This part stands upright in the nose of an indoor delivery robot, ties its lower plate to a deck 143 mm above, and holds the front cover and a sprung bumper. Measured from the middle of its outer face at the lower plate, M5 screws come up 45 mm to each side and 16 mm back, and down through the deck at 40 mm and 30 mm back; the cover's M4 screws arrive from the front at 64 mm, 16 and 96 mm high, two 13.5 mm guide sleeves sit at 70 mm, 58 mm high, each with M3 screws 13 mm above and below, two M12 switches at 40 mm, 58 mm high, and a cable bush for a 30 mm hole in the middle, 52 mm high. If the robot stalls against a wall the sleeves pass on 290 N together; a circuit board starts 29 mm back at the foot, and 1,000 are needed a year.

Two floors to tie and one upright face to offer make a channel: a web with a flange at the top and one at the bottom, laser-cut and bent from 3 mm S235, then powder-coated. No tool has to be paid for.

Taking the web as a beam between the floors, 290 N at 58 mm gives 290 × 58 × 85 / 143 = 10,000 N mm. Through the row of holes 88 mm of width remains, so the stress is 76 MPa.

The web is 168 mm wide, which leaves 7 mm outside the sleeve holes. The flanges are only 116 mm wide, and the web's wings start 7 mm up, just clear of the 6 mm outer bend radius. The foot reaches 26 mm back and so misses the circuit board; the head reaches 42 mm.

Cover, plate and deck screws all come from outside, so they meet pressed-in nuts. The sleeves' M3 threads are cut straight into the sheet.

The model, in FreeCAD:

```python
"""Bulkhead. Carries front cover and bumper. Its web's outer face lies on y = 0, its flanges point to +y."""

import FreeCAD as App
import Part
from FreeCAD import Vector

COVER_SCREW_X, COVER_SCREW_Z = 64, (92, 172)
GUIDE_X = 70
GUIDE_Z = 134
TRIP_X = 40
THICK = 3
CLINCH = {4: (5.4, 7.9), 5: (6.4, 8.7)}  # self-clinching nuts: hole, body
CHASSIS_Z = 70
CHASSIS_T = 6
BULKHEAD_Y, BULKHEAD_HALF, BULKHEAD_FOOT, BULKHEAD_HEAD = 195, 84, (58, 26), (58, 42)
BULKHEAD_FOOT_SCREW, BULKHEAD_HEAD_SCREW, BULKHEAD_GROMMET_Z = (45, 179), (40, 165), 128
BEND_RELIEF = 7
DECK_TOP = 222
GROMMET = (30, 27, 33.5, THICK)
SLEEVE_D = 13.5
SLEEVE_SCREW = 13
TRIP_THREAD = 12
FAR = 600
SIDES = (-1, 1)


def corners(x, y):
    return [(i * x, j * y) for j in SIDES for i in SIDES]


def pair(x):
    return [(-x, 0), (x, 0)]


def slab(x=(-FAR, FAR), y=(-FAR, FAR), z=(-FAR, 2 * FAR)):
    (x0, x1), (y0, y1), (z0, z1) = sorted(x), sorted(y), sorted(z)
    return Part.makeBox(x1 - x0, y1 - y0, z1 - z0, Vector(x0, y0, z0))


CHASSIS_TOP = CHASSIS_Z + CHASSIS_T
DECK_Z = DECK_TOP - THICK
FRONT_FEET, DECK_TIES = corners(*BULKHEAD_FOOT_SCREW)[:2], corners(*BULKHEAD_HEAD_SCREW)[:2]
COVER_HOLES = [(x, z) for z in COVER_SCREW_Z for x, _ in pair(COVER_SCREW_X)]
SLEEVE_HOLES = [(x, GUIDE_Z + j * SLEEVE_SCREW) for x, _ in pair(GUIDE_X) for j in SIDES]


def holes(*rows):
    """Cutters for round holes in the web from (diameter, points) rows; a tapped hole has its thread's diameter."""
    return [Part.makeCylinder(d / 2, THICK, Vector(x, 0, z - CHASSIS_TOP), Vector(0, 1, 0))
            for d, points in rows for x, z in points]


def folded(points, t, half):
    """Bent sheet, t thick, from the (y, z) corners of its section, half wide each way; the inner radius is t."""
    outline = [Vector(-half, y, z) for y, z in points]
    sheet = Part.Face(Part.makePolygon(outline + outline[:1])).extrude(Vector(2 * half, 0, 0))
    for y, radius in ((0, 2 * t), (t, t)):
        bends = [e for e in sheet.Edges
                 if abs(e.CenterOfMass.x) < 0.01 and abs(e.CenterOfMass.y - y) < 0.01]
        sheet = sheet.makeFillet(radius, bends)
    return sheet


t, height = THICK, DECK_Z - CHASSIS_TOP
bulkhead = folded([(BULKHEAD_FOOT[1], 0), (0, 0), (0, height), (BULKHEAD_HEAD[1], height),
                   (BULKHEAD_HEAD[1], height - t), (t, height - t), (t, t), (BULKHEAD_FOOT[1], t)], t, BULKHEAD_HALF)
for i in SIDES:
    bulkhead = bulkhead.cut(slab(x=(i * BULKHEAD_HEAD[0], i * FAR), z=(height - 22, FAR)))
    bulkhead = bulkhead.cut(slab(x=(i * BULKHEAD_FOOT[0], i * FAR), z=(-FAR, BEND_RELIEF)))
cutters = holes((CLINCH[4][0], COVER_HOLES), (3, SLEEVE_HOLES), (SLEEVE_D + 0.4, [(x, GUIDE_Z) for x, _ in pair(GUIDE_X)]),
                (TRIP_THREAD + 0.4, [(x, GUIDE_Z) for x, _ in pair(TRIP_X)]), (GROMMET[0], [(0, BULKHEAD_GROMMET_Z)]))
cutters += [Part.makeCylinder(CLINCH[5][0] / 2, t, Vector(x, y + BULKHEAD_Y, z - t))
            for points, z in ((FRONT_FEET, t), (DECK_TIES, height)) for x, y in points]
bulkhead = bulkhead.cut(cutters).removeSplitter()

result = bulkhead
Part.show(result)
```
